Two separate rocker axles, left and right, share one line across the rover. Their inner ends need a common bearer under the deck, which also limits their swing.

From the axle line and the centre plane:

- Axles: 10 mm, starting 3 mm from the centre plane on each side. Each runs in a 10 × 19 × 5 ball bearing and loads it with about 150 N, in any direction.
- Stops: a 7 mm steel sleeve is screwed to the underside of each axle, 11 mm from the centre plane, and hangs to 16.5 mm below the line. It is fitted from below with the axle in place, and must be stopped at ±20°.
- Deck: underside 18 mm above the line, with M4 clearance holes 10 mm ahead and behind.
- Support plates: faces 15 mm ahead and behind, with M3 screws 15 mm either side of the centre plane, 7.5 mm up.

Two a year.

Both axles must lie on one line, so both bearing seats belong in one piece. I mill it from 6061-T6, 30 × 50 × 32 mm, with a 15 mm bore right through and a 19.02 mm seat, 5 mm deep, in each end. The 0.02 mm is room for retaining compound, and the 2 mm shoulder touches only the outer ring.

Two slots from below let the stop sleeves in and end their swing. At the block's lower edge, 14 mm down, a 7 mm sleeve tilted by 20° reaches 14 tan 20° + 3.5 / cos 20° = 8.8 mm from the middle, so the slots are 17.7 mm long. They are 8 mm wide, which leaves 0.5 mm either side of the sleeve.

The 50 mm length keeps 5 mm of metal between slot and bearing seat. The top has two M4 threads, 10 mm deep. The sides have two M3 threads each, 6 mm deep, and these holes end about 2 mm short of the bore.

The part in CadQuery (millimetres):

```python
"""Axle block."""

from math import cos, radians, tan
import cadquery as cq

PIVOT_Z = 224.5
ROCKER_SWING = 20
BEARING_W = 5
BEARING_BOND = 0.02  # room for the retaining compound
ROCKER_STOP_Y = 11
ROCKER_STOP_D = 7
BLOCK_W, BLOCK_L, BLOCK_DROP, BLOCK_BORE, BLOCK_BEARING_D, BLOCK_SCREW_X, BLOCK_SLOT_W = 30, 50, 14, 15, 19, 10, 8  # 6800 bearings
DECK_Z = 244
SHEET_T = 1.5
UNDER_DECK_Z = DECK_Z - SHEET_T
BULKHEAD_SCREW_Y = 15
BULKHEAD_SCREW_Z = 232
PITCH = {3: 0.5, 4: 0.7}
LEAD_IN = 0.4
SHORT_THREAD = 6
LONG_THREAD = 10


def core_depth(d, thread):
    return thread + 3 * PITCH[d]


def tap_blind(body, face, points, d, thread):
    return (
        body.faces(face).workplane(origin=(0, 0, 0))
        .pushPoints(points).hole(d, thread)
        .pushPoints(points).hole(d - PITCH[d], core_depth(d, thread))
    )


BLOCK_RISE, BLOCK_SEAT_D = UNDER_DECK_Z - PIVOT_Z, BLOCK_BEARING_D + BEARING_BOND
BLOCK_SIDE_HOLES = [(side * BULKHEAD_SCREW_Y, BULKHEAD_SCREW_Z - PIVOT_Z) for side in (-1, 1)]
BLOCK_SLOT_L = 2 * (BLOCK_DROP * tan(radians(ROCKER_SWING)) + ROCKER_STOP_D / 2 / cos(radians(ROCKER_SWING))) + 0.1


def make_axle_block():
    """It carries the inner ends of both rocker axles; the ends of its slots meet their stop sleeves."""
    bearer = (
        cq.Workplane("XY", origin=(0, 0, -BLOCK_DROP))
        .box(BLOCK_W, BLOCK_L, BLOCK_DROP + BLOCK_RISE, centered=(True, True, False))
    )
    for face in ("<Y", ">Y"):
        bearer = (
            bearer.faces(face).workplane(origin=(0, 0, 0))
            .cboreHole(BLOCK_BORE, BLOCK_SEAT_D, BEARING_W)
        )
    bearer = bearer.faces("<Y or >Y").edges("%CIRCLE").chamfer(LEAD_IN)

    bearer = tap_blind(bearer, ">Z", [(-BLOCK_SCREW_X, 0), (BLOCK_SCREW_X, 0)], 4, LONG_THREAD)
    for face in ("<X", ">X"):
        bearer = tap_blind(bearer, face, BLOCK_SIDE_HOLES, 3, SHORT_THREAD)

    slots = (
        cq.Workplane("XY")
        .pushPoints([(0, -ROCKER_STOP_Y), (0, ROCKER_STOP_Y)])
        .slot2D(BLOCK_SLOT_L, BLOCK_SLOT_W)
        .extrude(-BLOCK_DROP)
    )
    return bearer.cut(slots)


result = make_axle_block()
```
